Under each strut of a body-worn arm support a 14 mm stainless ball needs a lower seat that lets it tilt about 24 degrees and turn through 120 degrees all shift, in dust and rain. From the ball's centre, the seat's housing is a 20 mm bore with a flat floor 9 mm below, the upper half of the joint starts at the centre's own level, and the ball has a flat 6.1 mm across at its lowest point. It carries 50 N downward; 400 are needed a year.

Acetal slides well on stainless steel and can be turned from bar with the seat bored in the same piece.

The seat is a half sphere of 14.1 mm diameter, which gives the ball 0.1 mm of play. Leaving out the ball's flat, 50 N bears on about 125 mm² of projected area, or 0.4 MPa, so wear and not strength decides the material.

The cup is 9 mm high, which puts its rim level with the ball's centre and leaves 1.95 mm under the ball. A 5 mm hole through that floor holds grease. It is narrower than the ball's flat, so with the strut upright it costs no bearing area. The outside is 19.94 mm, an easy fit in the bore, and a 0.5 mm chamfer at the bottom leads it in.

The part in build123d (millimetres):

```python
"""Ball cup."""

from build123d import *

BALL_D = 14
BALL_PLAY = 0.1
SOCKET_D = 20
CUP_HEIGHT = 9
CUP_HOLE = 5
TOP = (Align.CENTER, Align.CENTER, Align.MAX)


def turned(*corners):
    """The half section of a turned piece, from (radius, z) corners."""
    with BuildSketch(Plane.XZ) as half:
        Polygon(*corners, align=None)
    return half.sketch


SEAT_R, SOCKET_R = (BALL_D + BALL_PLAY) / 2, SOCKET_D / 2 - 0.03

with BuildPart() as cup:
    revolve(turned((0, -CUP_HEIGHT), (SOCKET_R - 0.5, -CUP_HEIGHT), (SOCKET_R, 0.5 - CUP_HEIGHT), (SOCKET_R, 0), (0, 0)))
    Sphere(SEAT_R, mode=Mode.SUBTRACT)
    Cylinder(CUP_HOLE / 2, CUP_HEIGHT, align=TOP, mode=Mode.SUBTRACT)  # grease pocket

result = cup.part
```
